This part bolts a 1 kW servo motor to its machine and carries the front bearing. We need 20,000 a year. Datum: mounting face, z rearward, angles from the horizontal.

- Machine: 110 H7 bore, four M8 socket screws on a 145 mm circle at 45°, 130 mm square face.
- Oil seal 45 x 7, z = -3 to 4.
- Bearing 62 x 16, z = 6 to 22, clamped from behind by a 78 mm plate with four M3 screws at radius 35, at 45°. Its circlip, 19.4 mm in radius over the ears, goes on from the front.
- Frame: joint at z = 18, bore 120.04, free to z = 24. M5 threads at radius 67, at 30, 120, 210 and 300°; 5 mm dowel at 240°, standing out 5 mm. Sealed to IP67.
- Coil ends: 79 to 113 mm diameter, from z = 14.5 back.

Loads: 650 N radial at the bearing, 620 N forward, 490 N rearward, 23.3 N m.

Bearing seat, seal bore, pilot and frame spigot must share one axis, with a deep ring of space for the coils between them. At 20,000 a year that is an A380 die casting, turned from both sides.

The plate is 12 mm thick. The frame screws come from the front, so their notches are 8.2 mm deep: washer and head take 6.6 mm and stay below the mounting face. The M8 screws get 15 mm spot faces.

The bearing sits in a hub with a 4 mm wall, against a 55 mm shoulder that takes the forward load. The hub ends at z = 21.85, so the bearing stands 0.15 mm proud and the plate always clamps it. Eight ribs stiffen the hub and stop at z = 12, short of the coils. The lip behind the seal is open to 41 mm, which lets the circlip through.

The spigot is 120.00 mm, with 0.04 mm of play and an O-ring groove. Pockets core out the thick walls.

CAD program (CadQuery, mm):

```python
"""Front flange."""

from math import cos, radians, sin, tan
import cadquery as cq

FLANGE, DIAGONAL, PLATE = 130, 165, 12
PILOT_D, PILOT_H = 109.98, 3  # servo flange 130: pilot 110 h7
MOUNT_PCD, MOUNT_D = 145, 9  # servo flange 130: four holes for M8
MOUNT_SEAT_D, SPOT_FACE = 15, 0.3  # DIN 974-1: a flat seat for an M8 socket head and its spring washer
BODY, SCOOP, SCOOP_R, EDGE_R = 129.4, 43, 11, 1.5  # the corner hollows clear the heads of the M8 mounting screws, ISO 4762
FRAME_Z = 18
PORT_R = 67
BOLT_ANGLES = (30, 120, 210, 300)
FREE_ANGLES = (60, 150, 240, 330)
FRONT_DOWEL = 240
DOWEL_L = 10
DOWEL_SLIP = 5.1
DOWEL_DRILL = 4.85
DOWEL_DEPTH = DOWEL_L / 2 + 1
NOTCH_W, NOTCH_DEPTH = 14, 8.2
STOCK, DRAFT, CORE_DRAFT, LEAD_IN = 0.6, 1, 2.5, 0.5
FRONT_BORE, SPIGOT_L, SPIGOT_PLAY = 120, 4.5, 0.04
FRONT_SWELL = 0.04
GLAND_DEPTH = 1.15
GLAND_W = 2.1
GLAND_LAND = 1
FRONT_ROOM_R, FRONT_FLOOR_Z, FRONT_HUB_R = 57.4, 3.5, 35
DISH_R, DISH_Z = (28, 50), -1
POCKET_WALL = 2.7
FRONT_POCKET_R = 59
MOUNT_BOSS_R = 7
FRONT_POCKETS, FRONT_POCKET_DEPTHS = ((11, 51, 38.5), (-23.5, -11, SCOOP)), (10, 14)  # left, right and lower edge of the wide and the narrow one
CORNER_CORE = (60, 45)
NECK_CORE = (51.2, 38.4)
RIB_W = 3.5
RIB_FILLET = 0.8
FRONT_RIB_Z = 12
DIAGONALS = (45, 135, 225, 315)
SEAL = (30, 45, 7)
FRONT_BEARING, FRONT_BEARING_Z = (30, 62, 16), 6  # 6206
FRONT_SEAT_FIT = 0.01
LIP_D, ABUTMENT_D, LIP_END_Z = 41, 55, 5.2
RETAINER_SCREW_R = 35
RETAINER_NIP = 0.15  # the bearing stands proud of its hub by more than its width's tolerance, so the retainer always clamps it
FRONT_BEARING_END = FRONT_BEARING_Z + FRONT_BEARING[2]
FRONT_HUB_Z = FRONT_BEARING_END - RETAINER_NIP
PITCH = {2.5: 0.45, 3: 0.5, 4: 0.7, 5: 0.8}
CLEARANCE = {2.5: 2.9, 3: 3.4, 4: 4.5, 5: 5.5}
RETAINER_THREAD = 8


def polar(r, angle):
    return (r * cos(radians(angle)), r * sin(radians(angle)))


def ring_of(r, angles, z):
    return [(*polar(r, angle), z) for angle in angles]


def lean(height, angle):
    return height * tan(radians(angle))


def at(points, shape):
    """A copy of the shape at each point."""
    return cq.Workplane("XY").pushPoints(points).eachpoint(lambda loc: shape.moved(loc))


def around(shape, count=4):
    """The shape and its repeats about the axis."""
    return cq.Workplane("XY").polarArray(0, 0, 360, count).eachpoint(lambda loc: shape.moved(loc))


def half_section(*points):
    """The half section of a round piece through points (r, z) or (r, z, fillet radius)."""
    outline = [p[:2] for p in points]
    section = cq.Sketch().polygon(outline + outline[:1])
    for r, z, radius in [p for p in points if len(p) == 3]:
        section.reset().vertices(cq.selectors.NearestToPointSelector((r, z, 0))).fillet(radius)
    return section.reset()


def turned(section):
    """The round piece with this half section."""
    return cq.Workplane("XZ").placeSketch(section).revolve(360, (0, 0, 0), (0, 1, 0))


def tapped_hole(d, depth):
    """A blind tapped hole below the origin, drilled three pitches deeper than its thread."""
    r, floor = (d - PITCH[d]) / 2, -depth - 3 * PITCH[d]
    return turned(half_section((0, 0), (d / 2, 0), (d / 2, -depth), (r, -depth), (r, floor), (0, floor - lean(r, 20)))).val()


def dowel_hole(d):
    """A reamed seat with its lead-in, below the origin."""
    r, floor = DOWEL_DRILL / 2, -DOWEL_DEPTH - 0.6
    return turned(half_section((0, 0), (d / 2 + 0.4, 0), (d / 2, -0.4), (d / 2, -DOWEL_DEPTH), (r, -DOWEL_DEPTH), (r, floor), (0, floor - lean(r, 20)))).val()


def spigot_line(bore, face_z, way):
    """A housing spigot with its O-ring groove, from the joint face to its end."""
    r = (bore - SPIGOT_PLAY) / 2
    steps = [(0, 0), (0, GLAND_LAND), (GLAND_DEPTH, GLAND_LAND), (GLAND_DEPTH, GLAND_LAND + GLAND_W), (0, GLAND_LAND + GLAND_W), (0, SPIGOT_L - LEAD_IN), (LEAD_IN, SPIGOT_L)]
    return [(r - inward, face_z + way * along) for inward, along in steps]


def raw_spigot(bore, face_z, way, length):
    """The same spigot as cast, with its stock."""
    r, root, end = bore / 2 + STOCK, face_z + way * STOCK, face_z + way * length
    return half_section((0, face_z), (r + 1.5, face_z), (r + 1.5, root), (r + 0.2, root, 1), (r, end), (0, end))


def screw_notches():
    """The four notches for the housing screws, open to the mounting face and to a flat each."""
    x, y = polar(PORT_R, BOLT_ANGLES[0])
    width = NOTCH_W + 0.4
    notch = (
        cq.Workplane("XY", origin=(0, 0, -STOCK))
        .center(x + FLANGE / 4, y)
        .slot2D(FLANGE / 2 + width, width)
        .extrude(NOTCH_DEPTH + STOCK, taper=CORE_DRAFT)
        .faces(">Z").edges().fillet(0.8)
    )
    return around(notch.val())


def wall_pocket(inside, left, right, bottom, depth, draft, boss=0):
    """A pocket above z = 0 that cores out the wall between radius inside and the top flat, clear of any mounting hole's boss"""
    top = BODY / 2 - POCKET_WALL
    mouth = (
        cq.Sketch()
        .push([((left + right) / 2, (bottom + top) / 2)])
        .rect(right - left, top - bottom)
        .reset()
        .circle(inside, mode="s")
    )
    if boss:
        mouth.push([polar(MOUNT_PCD / 2, DIAGONALS[0])]).circle(boss, mode="s")
    mouth.reset().vertices().fillet(1.5).reset()
    return cq.Workplane("XY").placeSketch(mouth).extrude(depth, taper=draft).faces(">Z").edges().fillet(0.6)


def radial_rib(hub_r, room_r, height):
    """A drafted rib along x that stands on z = 0, with its foot and ends sunk into floor, hub and wall"""
    return (
        cq.Workplane("XY", origin=(0, 0, -0.5))
        .center((hub_r + room_r) / 2, 0)
        .rect(room_r - hub_r + 3, RIB_W)
        .extrude(height + 0.5, taper=CORE_DRAFT)
    )


def rib_roots(casting, hub_r, room_r, crest_z):
    """The edges where the flanks of the radial ribs meet hub, floor and wall."""
    def is_flank(face):
        radial = cq.Vector(face.Center().x, face.Center().y, 0)
        normal = face.normalAt()
        return hub_r < radial.Length < room_r and abs(normal.z) < 0.1 and abs(normal.dot(radial)) < RIB_W
    return casting.faces("%PLANE").filter(is_flank).edges().filter(lambda e: abs(e.Center().z - crest_z) > 0.01)


def quarters(x, y, z):
    """A point and its three repeats about the axis."""
    return [(x, y, z), (-y, x, z), (-x, -y, z), (y, -x, z)]


def flange_casting():
    top = FRAME_Z + STOCK
    middle = SCOOP + BODY / 4
    hollow = cq.Sketch().push([(middle, middle)]).rect(BODY / 2, BODY / 2).reset().vertices().fillet(SCOOP_R).reset()
    scoop = (
        cq.Workplane("XY", origin=(0, 0, FRAME_Z + 1))
        .placeSketch(hollow)
        .extrude(PLATE - FRAME_Z - 1, taper=DRAFT)
        .faces("<Z").edges().fillet(EDGE_R)
    )
    plate = cq.Sketch().rect(FLANGE, FLANGE).circle(DIAGONAL / 2, mode="i").reset().vertices().fillet(3).reset()
    casting = (
        cq.Workplane("XY", origin=(0, 0, -STOCK))
        .placeSketch(plate)
        .extrude(top + STOCK, taper=DRAFT)
        .cut(around(scoop.val()))
    )
    casting = casting.edges("%LINE").filter(
        lambda e: PLATE + 1 < e.Center().z < FRAME_Z and max(abs(e.Center().x), abs(e.Center().y)) > BODY / 2 - 0.1
    ).fillet(EDGE_R)
    # Pilot, with its dished face
    face = -PILOT_H - STOCK
    casting = casting.union(turned(half_section(
        (0, 0), (0, face), (DISH_R[0], face), (DISH_R[0] + 1.5, DISH_Z, 1), (DISH_R[1] - 1.5, DISH_Z, 1), (DISH_R[1], face), (PILOT_D / 2 + STOCK, face), (PILOT_D / 2 + STOCK + 0.15, -STOCK, 1),
        (PILOT_D / 2 + 2.5, -STOCK), (PILOT_D / 2 + 2.5, 0))))
    # Spigot and bearing hub, and the room for the coil ends between them
    end, hub_end = FRAME_Z + SPIGOT_L + STOCK, FRONT_HUB_Z + STOCK
    casting = casting.union(turned(raw_spigot(FRONT_BORE, FRAME_Z, 1, SPIGOT_L + STOCK)))
    slope, lip, seat = lean(end - FRONT_FLOOR_Z, CORE_DRAFT), LIP_D / 2 - STOCK, FRONT_BEARING[1] / 2 - 0.3
    casting = casting.cut(turned(half_section(
        (FRONT_ROOM_R, end), (FRONT_ROOM_R - slope, FRONT_FLOOR_Z, 2), (FRONT_HUB_R + slope, FRONT_FLOOR_Z, 2), (FRONT_HUB_R, hub_end), (seat, hub_end),
        (seat - 0.6, FRONT_BEARING_Z + STOCK, 1), (ABUTMENT_D / 2 - 0.2, FRONT_BEARING_Z + STOCK), (ABUTMENT_D / 2 - 1, LIP_END_Z + STOCK), (lip, LIP_END_Z + STOCK), (lip - 0.3, face), (0, face), (0, end))))
    rib = radial_rib(FRONT_HUB_R, FRONT_ROOM_R, FRONT_RIB_Z - FRONT_FLOOR_Z).translate((0, 0, FRONT_FLOOR_Z))
    casting = casting.union(around(rib.val(), 8))
    casting = casting.union(at(ring_of(RETAINER_SCREW_R, DIAGONALS, FRONT_FLOOR_Z - 0.5), cq.Solid.makeCone(4, 3.3, hub_end - FRONT_FLOOR_Z + 0.5)))
    casting = rib_roots(casting, FRONT_HUB_R, FRONT_ROOM_R, FRONT_RIB_Z).fillet(RIB_FILLET)
    casting = casting.cut(screw_notches())
    # Cored pockets and holes
    wide = wall_pocket(FRONT_POCKET_R, *FRONT_POCKETS[0], FRONT_POCKET_DEPTHS[0], CORE_DRAFT, MOUNT_BOSS_R)
    narrow = wall_pocket(FRONT_POCKET_R, *FRONT_POCKETS[1], FRONT_POCKET_DEPTHS[1], CORE_DRAFT)
    neck_depth, free_depth = 6, DOWEL_DEPTH + 1
    return (
        casting
        .cut(around(wide.translate((0, 0, -STOCK)).val()))
        .cut(around(narrow.translate((0, 0, -STOCK)).val()))
        .cut(at(quarters(*CORNER_CORE, -STOCK), cq.Solid.makeCone(2, 1.6, FRONT_POCKET_DEPTHS[0])))
        .cut(at(quarters(*NECK_CORE, top - neck_depth), cq.Solid.makeCone(1.5, 1.8, neck_depth)))
        .cut(at(ring_of(MOUNT_PCD / 2, DIAGONALS, -STOCK), cq.Solid.makeCone(3.8, 4.3, PLATE + STOCK)))
        .cut(at(ring_of(PORT_R, BOLT_ANGLES, NOTCH_DEPTH), cq.Solid.makeCone(2.1, 2.55, top - NOTCH_DEPTH)))
        .cut(at(ring_of(PORT_R, FREE_ANGLES, top - free_depth), cq.Solid.makeCone(2, 2.35, free_depth)))
    )


def flange_front_line():
    """Mounting face, pilot and its face, from the corners inward."""
    return [(DIAGONAL / 2 + 1, 0), (PILOT_D / 2, 0), (PILOT_D / 2, LEAD_IN - PILOT_H), (PILOT_D / 2 - LEAD_IN, -PILOT_H)]


def seal_bore_line():
    r = SEAL[1] / 2
    return [(r + LEAD_IN, -PILOT_H), (r, LEAD_IN - PILOT_H), (r, SEAL[2] - PILOT_H), (LIP_D / 2, SEAL[2] - PILOT_H)]


def front_seat_line():
    """The bearing's seat, its abutment and the lip behind the seal, from the hub's end forward."""
    r = (FRONT_BEARING[1] - FRONT_SEAT_FIT) / 2
    return [(r + LEAD_IN, FRONT_HUB_Z), (r, FRONT_HUB_Z - LEAD_IN), (r, FRONT_BEARING_Z), (ABUTMENT_D / 2, FRONT_BEARING_Z), (ABUTMENT_D / 2, LIP_END_Z), (LIP_D / 2, LIP_END_Z)]


far, end = DIAGONAL / 2 + 1, FRAME_Z + SPIGOT_L
flange = flange_casting().cut(turned(half_section(
    *flange_front_line(), *seal_bore_line(), *front_seat_line()[::-1], (45, FRONT_HUB_Z), (45, end), *spigot_line(FRONT_BORE + FRONT_SWELL, FRAME_Z, 1)[::-1],
    (far, FRAME_Z), (far, end + 2), (0, end + 2), (0, -PILOT_H - 2), (far, -PILOT_H - 2))))
flange = (
    flange
    .cut(at(ring_of(MOUNT_PCD / 2, DIAGONALS, 0), cq.Solid.makeCylinder(MOUNT_D / 2, FRAME_Z)))
    .cut(at(ring_of(MOUNT_PCD / 2, DIAGONALS, PLATE - SPOT_FACE), cq.Solid.makeCylinder(MOUNT_SEAT_D / 2, FRAME_Z)))
    .cut(at(ring_of(PORT_R, BOLT_ANGLES, 0), cq.Solid.makeCylinder(CLEARANCE[5] / 2, FRAME_Z)))
    .cut(at(ring_of(RETAINER_SCREW_R, DIAGONALS, FRONT_HUB_Z), tapped_hole(3, RETAINER_THREAD)))
    .cut(at(ring_of(PORT_R, [FRONT_DOWEL], FRAME_Z), dowel_hole(DOWEL_SLIP)))
)

result = flange
```
